This is the pressure tube of a double-acting cylinder that closes one tine of a grapple.
- Piston: for an 80 mm bore, 42 mm long, stroke 246 mm.
- One end takes a cap with a 79.8 mm spigot, 10 mm long.
- The other takes a gland with an M85×2 thread, 24 mm long. It reaches 65 mm in, and the last 14 mm of it are only 70 mm in diameter. Its O-ring sits 39 to 45 mm in.
- The piston stops on spigot and gland.
- Oil for the rod side enters through a round boss of 28 mm, also with the piston against the gland.
- A guard tube of 107 mm bore slides over the outside. The boss, 18 mm long, travels in a slot in it, 34 mm wide.
- Pressure: 250 bar. 200 a year.

Lengths add up directly: 10 for the spigot, 246 of stroke, 42 of piston and 65 of gland make 363 mm.

Honed tube of S355, 80 by 100 mm, can be bought with its bore finished, so only the ends and the port need work. At 250 bar the hoop stress at the bore is 25 × (100² + 80²) / (100² − 80²), or 114 MPa. The tube leaves 3.5 mm to the guard all round.

Lengthwise, the weakest section is the relief behind the thread, 85.5 mm in diameter. When the piston pushes on the gland with 126 kN, it carries 60 MPa. The thread lies outside the O-ring and stays free of pressure; a cone between thread and bore leads the ring in.

The 8 mm oil way enters 57 mm from the gland end, over the gland's narrow nose, so the stopped piston never shuts it. But the piston's seals pass this hole as they go in, and a sharp edge in the bore could cut them, so it is rounded by 1 mm. This widens its mouth to 10 mm, from 52 to 62 mm in, and the nose reaches from 51 to 65. A spot face of 28.5 mm seats the boss and leaves 7.5 mm of wall.

The part in build123d (millimetres):

```python
"""Barrel. z = 0 is the cap end, and the gland end lies at z = 363. BARREL_AT and ROD_PORT_AT count from the pin in the cap, 82 before the cap end."""

import math
from build123d import *

BORE = 80
BARREL_D = 100
BARREL_AT, BARREL_L = 82, 363
ROD_PORT_AT, ROD_PORT_SEAT, ROD_PORT_WAY, PORT_BOSS = 388, 47.5, 8, (28, 18)
PORT_SPOT = PORT_BOSS[0] + 0.5
ROD_PORT_ROUND = 1  # on the edge of the oil way in the bore, which the piston's seals pass as they go in
GLAND_THREAD = (85, 2, 24)
LOW = (Align.CENTER, Align.CENTER, Align.MIN)


def polar(r, angle, centre=(0, 0)):
    return (centre[0] + r * math.cos(math.radians(angle)), centre[1] + r * math.sin(math.radians(angle)))


def turned(outline, bore=None, mode=Mode.ADD):
    """Revolves an outline of (diameter, z) about z, solid or with a bore that runs the same way."""
    inside = bore or [(0, outline[0][1]), (0, outline[-1][1])]
    with BuildSketch(Plane.XZ) as half:
        Polygon(*[(d / 2, z) for d, z in outline + inside[::-1]], align=None)
    revolve(half.sketch, Axis.Z, mode=mode)


def plain(d, z0, z1, lead):
    """A diameter with a chamfer at both ends; a bore takes a negative one."""
    return [(d - 2 * lead, z0), (d, z0 + abs(lead)), (d, z1 - abs(lead)), (d - 2 * lead, z1)]


def groove(d, z0, z1, outside=None):
    """A groove in a bore, or in a shaft of the diameter outside."""
    turned([(outside + 1 if outside else d, z) for z in (z0, z1)], outside and [(d, z0), (d, z1)], Mode.SUBTRACT)


def drilled(d, depth, at, along, pointed=False, point=118):
    with Locations(Plane(at, z_dir=along)):
        Cylinder(d / 2, depth, align=LOW, mode=Mode.SUBTRACT)
        if pointed:
            with Locations((0, 0, depth)):
                Cone(d / 2, 0, d / 2 / math.tan(math.radians(point / 2)), align=LOW, mode=Mode.SUBTRACT)


def radial(r, angle, z):
    """The place and the direction of a hole that runs toward the z axis."""
    return (*polar(r, angle), z), (*polar(-1, angle), 0)


THREAD_ROOT = GLAND_THREAD[0] - GLAND_THREAD[1]
THREAD_END = BARREL_L - GLAND_THREAD[2]
BARREL_OUTLINE = plain(BARREL_D, 0, BARREL_L, 1.5)
BARREL_BORE = [(BORE, 0), (BORE, THREAD_END - 8), (THREAD_ROOT, THREAD_END - 4), (GLAND_THREAD[0], THREAD_END - 4), (GLAND_THREAD[0], BARREL_L - 0.5), (GLAND_THREAD[0] + 1, BARREL_L)]
BARREL_RELIEF = (GLAND_THREAD[0] + 0.5, THREAD_END - 4.15, THREAD_END)

with BuildPart() as tube:
    turned(BARREL_OUTLINE, BARREL_BORE)
    groove(*BARREL_RELIEF)

with BuildPart() as barrel:
    add(Rot(0, 0, 180) * tube.part)  # the seam of the turned faces then lies away from the port, and the edge to be rounded is one closed line
    drilled(PORT_SPOT, BARREL_D / 2 - ROD_PORT_SEAT, *radial(BARREL_D / 2, 0, ROD_PORT_AT - BARREL_AT))
    drilled(ROD_PORT_WAY, BARREL_D / 2, *radial(BARREL_D / 2, 0, ROD_PORT_AT - BARREL_AT))
    fillet(barrel.edges().filter_by(GeomType.LINE, reverse=True).sort_by_distance((BORE / 2, 0, ROD_PORT_AT - BARREL_AT))[0], ROD_PORT_ROUND)

result = barrel.part
```
